- Rear end of an electric cylinder in an underwater arm: it closes the oil-filled housing and hinges the cylinder on a pin.
- Datum: the pin's axis, along x; z runs along the cylinder.
- The pin is Ø20 and spans two plates 65.4 mm apart. It turns in bushes 20 × 23 × 16.5 with 1.5 mm flanges.
- The housing is Ø62 with a Ø56 bore, and its face is at z = 26. Four M6 screws on a 50 mm square tie the cylinder together from this end.
- An M12 hose connector must leave toward −z; its plug is Ø17.4 and is tightened with a socket spanner.
- Load: 14 kN either way, 22 kN when the brake slips.
- One anode at the far end guards the whole cylinder.
- 24 a year.

Pin and hose both want the middle, so the tang is a fork: two cheeks 17 mm thick with 28 mm between them for the connector and its spanner. The port sits 19.5 mm off the axis, where the plug clears the Ø20 pin by 0.8 mm.

The cheeks are 34 mm wide and bored Ø23 for the bushes. The weakest section is 2 × 17 × (34 − 23) = 374 mm², so 22 kN pulls it with 59 MPa; 6061 is enough. Over the bush flanges the cap is 65 mm wide and has 0.4 mm of play between the plates.

A 62 mm square flange, 9 mm thick, takes the tie screws. A turned spigot with an O-ring fits the Ø56 bore.

Fork and flange are milled from one block, and both bores are reamed in a jig so that the pin runs freely. The clamped faces stay free of anodising, which connects the cap to the anode.

CAD program (CadQuery, mm):

```python
"""Cylinder cap."""

import cadquery as cq

RAM_D = 62
RAM_SEAT = 56
RAM_CORNER_D = 86
RAM_TIES = 50
RAM_TANG = 34
RAM_CAP_Z = (17, 26)
RAM_PLUG_Y = 19.5
RAM_FORK = 28
CLEAR = {3: 3.4, 4: 4.5, 5: 5.5, 6: 6.6, 8: 9}
SLIP = 0.05


def spigot(bore, root, tip, cord=2):
    """A spigot for that bore, from root up to tip, with the groove of an O-ring in its middle: 25 % squeeze, 75 % fill."""
    d, floor, width = bore - SLIP, bore - 1.5 * cord, 1.4 * cord
    groove = (
        cq.Workplane("XY", origin=(0, 0, (root + tip - width) / 2))
        .circle(bore / 2 + 1)
        .circle(floor / 2)
        .extrude(width)
    )
    return (
        cq.Workplane("XY", origin=(0, 0, root))
        .circle(d / 2)
        .extrude(tip - root)
        .faces(">Z")
        .chamfer(0.5)
        .cut(groove)
    )


back, front = RAM_CAP_Z

flange = (
    cq.Workplane("XY", origin=(0, 0, back))
    .rect(RAM_D, RAM_D)
    .extrude(front - back)
    .intersect(cq.Workplane("XY", origin=(0, 0, back)).circle(RAM_CORNER_D / 2).extrude(front - back))
)

fork = (
    cq.Workplane("YZ")
    .moveTo(-RAM_TANG / 2, back)
    .lineTo(-RAM_TANG / 2, 0)
    .threePointArc((0, -RAM_TANG / 2), (RAM_TANG / 2, 0))
    .lineTo(RAM_TANG / 2, back)
    .close()
    .moveTo(0, 0)
    .circle(23 / 2)
    .extrude(RAM_D / 2, both=True)
)
# room for a socket spanner on the connector
fork = fork.cut(cq.Workplane("XY").box(RAM_FORK, RAM_D, RAM_D).translate((0, 0, back - RAM_D / 2)))

cap = (
    flange.union(fork)
    .union(spigot(RAM_SEAT, front, front + 7))
    .faces(">Z")
    .workplane(origin=(0, 0, 0))
    .rarray(RAM_TIES, RAM_TIES, 2, 2)
    .hole(CLEAR[6])
    .faces(">Z")
    .workplane(origin=(0, 0, 0))
    .pushPoints([(0, RAM_PLUG_Y)])
    .hole(12)
)

result = cap
```
